One phase of a busway plug-in unit, 150 A at 600 V, passes through this conductor from the duct to a copper strap, at 3.5 A/mm² or less. From the blade's centreline at the outer face of the box's back, it runs back through an 18.6 × 13 mm opening and at least 25 mm into a pocket 8 mm wide that starts 12 mm behind, sharing it with a spring leaf that needs 3.2 mm and has a 4 mm rivet 3 mm behind; in front, it rests on posts 38.5 mm forward, with M4 screws 24 mm down and, 0.5 mm toward the load end, 79 mm down. The strap lies 43.2 mm forward, on M5 bolts pressed into this conductor, 4.8 and 12.7 mm toward the load end, 66.8 and 77.6 mm down; another phase, 8 mm to be kept clear, starts 18 mm toward the load end, from 10.5 mm above to 22.5 mm below. Yearly need: 1,500.

Pure copper (ETP) carries the current, and 4.76 mm stock fills both the pocket beside the leaf and the space between posts and strap. It is laser-cut, bent once with an inside radius of one thickness, drilled, tapped and silver plated.

The blade is 17 mm wide and stands 40 mm out, so 28 mm enters the pocket. Its weakest section, at the rivet hole, is (17 − 4.1) × 4.76 = 61 mm², or 2.4 A/mm².

For the blind push into the pocket, the tip's corners are rounded to 7 mm and both faces are bevelled at 20° over the last 4.5 mm.

In front, the bar stays 17 mm wide while it passes the other phase, 9.5 mm away. It widens to 27 mm only below that, where the strap needs a seat round two bolts. Two M4 holes fix it to the posts, apart from the current joint.

The model, in CadQuery:

```python
"""Lower stab. x runs toward the load end, y up and z forward; the blade's centreline meets the back's outer face at (24.5, 4, 0)."""

from math import cos, radians, sin, tan
import cadquery as cq

SHEET = 1.52
COPPER = 4.76
SIDES = (1, -1)
WIDTH = 244
DEPTH = 200
INSIDE = WIDTH / 2 - SHEET
BREAKER_X = 86
PITCH = 38.1
LINE_X = 16.5


def reach(pivot, arm, angle=0):
    """The end of an arm that has turned about its pivot."""
    (x, z), a = arm, radians(angle)
    return pivot[0] + x * cos(a) - z * sin(a), pivot[1] + x * sin(a) + z * cos(a)


STAB_W, STAB_OUT, STAB_PITCH, STAB_XS = 17, 40, 19, (24.5, 59.5)  # the part behind the back wall
LEAF_RIVET, LEAD_IN, LEAD_ANGLE = -3, 4.5, 20  # the rivet stays in front of the pocket
STABS = [(STAB_XS[i % 2], 42 - STAB_PITCH * i) for i in range(4)]
STRAP_Z = 48
SPLAY = 23.5
STAB_Z = STRAP_Z - 2 * COPPER
TERMINAL_X = BREAKER_X + LINE_X
STRAP_BOLTS = [(-77, 6.5), (-74, -6.5)]
STAB_BOLTS = [reach((TERMINAL_X, -PITCH), p, SPLAY) for p in STRAP_BOLTS]

n = 2
z = STAB_Z
pad = [(16, -87), (43, -87), (43, -38), (40, -35), (33, -35)]
stays = [(25, -75), (STAB_XS[0], -20)]

x, y = STABS[n]
left, right = x - STAB_W / 2, x + STAB_W / 2
back, front, top = y - COPPER / 2, y + COPPER / 2, z + COPPER

# Sheet bent along its middle line; the inside radius is one thickness
stab = (
    cq.Workplane("YZ")
    .workplane(offset=-WIDTH / 2)
    .moveTo(back, -STAB_OUT)
    .lineTo(front, -STAB_OUT)
    .lineTo(front, top - 2 * COPPER)
    .tangentArcPoint((front - 2 * COPPER, top), relative=False)
    .lineTo(-INSIDE, top)
    .lineTo(-INSIDE, z)
    .lineTo(back - COPPER, z)
    .tangentArcPoint((back, z - COPPER), relative=False)
    .close()
    .extrude(WIDTH)
)

# The outline seen from the front, with rounded corners
plan = (
    cq.Workplane("XY")
    .workplane(offset=-DEPTH / 2)
    .polyline([(left, y + 6), *pad, (right, y + 6)])
    .close()
    .extrude(DEPTH)
    .edges("|Z")
    .fillet(1)
)
stab = stab.intersect(plan)
stab = stab.faces("<Z").edges("|Y").fillet(7)

# Holes for the stays, the leaf rivet and the strap bolts
stab = stab.cut(cq.Workplane("XY").pushPoints(stays).circle(4 / 2).extrude(DEPTH / 2))
stab = stab.cut(cq.Workplane("XZ").pushPoints([(x, LEAF_RIVET)]).circle(4.1 / 2).extrude(-DEPTH / 2))
stab = stab.cut(cq.Workplane("XY").pushPoints(STAB_BOLTS).circle(5 / 2).extrude(DEPTH / 2))

# Lead-in on both faces of the blade
for s in SIDES:
    face, depth = y + s * COPPER / 2, s * LEAD_IN * tan(radians(LEAD_ANGLE))
    bevel = (
        cq.Workplane("YZ")
        .polyline([(face, LEAD_IN - STAB_OUT), (face, -STAB_OUT), (face - depth, -STAB_OUT)])
        .close()
        .extrude(WIDTH / 2)
    )
    stab = stab.cut(bevel)

result = stab
```
